- Seals a sloping battery hatch on a robot against splashing water; opened by hand at every battery change.
- Datum: the hatch's centreline, and distance down the slope ("run") from the hull's shoulder, in mm.
- Opening: x ±108, from run 16 to run 155, with flat metal all round.
- Lid: 2 mm sheet. Closed, it lies 2 mm above that metal.
- Room on the lid: control panels begin at x ±123; the lid itself spans runs 2 to 168.
- The lid pivots on a hook at run 165, and two small finger-turned latches at run 43 pull it shut. Their catches reach up the slope and bear under the metal at about run 12.
- Demand: 150 a year, one in each robot.

Fingers close this lid, so the seal has to be weak. I use soft self-adhesive foam, 3 mm thick and squeezed to 2, which pushes back with at most 12 kPa. A strip only 4 mm wide has 2,960 mm² in all, or 36 N. About the hook, the catches of the two latches together hold 35.5 × 80/153 = 19 N. A strip 14 mm wide would need more than three times that and would bow the thin lid.

No screws pass through, so the frame needs no holes. It is cut in one piece without joints, 228 × 150 mm outside and 220 × 142 mm inside. That puts it 2 mm outside the opening at the sides and top and 1 mm at the bottom, all on flat metal, and 9 mm clear of the panels.

CAD program (build123d, mm):

```python
"""Lid gasket."""

from build123d import *

GASKET_T = 3
LID_SEAL = 4
LEDGE_END = 155
HATCH_HALF = 108
LIP_RUN = {1: 24, -1: 16}


def pads(plane, points, size, radius):
    with BuildSketch(plane) as sketch:
        with Locations(*points):
            RectangleRounded(*size[:2], radius)
    return sketch.sketch


def foam_frame(inner, outer, opening, runs):
    """A closed gasket: half widths inside and outside, and the runs of its opening and of its outline."""
    for half, (start, stop), mode in ((outer, runs, Mode.ADD), (inner, opening, Mode.SUBTRACT)):
        extrude(pads(Plane.XY, [(0, (start + stop) / 2)], (2 * half, stop - start), 1), GASKET_T, mode=mode)


inner, top, bottom = HATCH_HALF + 2, LIP_RUN[-1] - 2, LEDGE_END + 1
with BuildPart() as gasket:
    foam_frame(inner, inner + LID_SEAL, (top, bottom), (top - LID_SEAL, bottom + LID_SEAL))

result = gasket.part
```
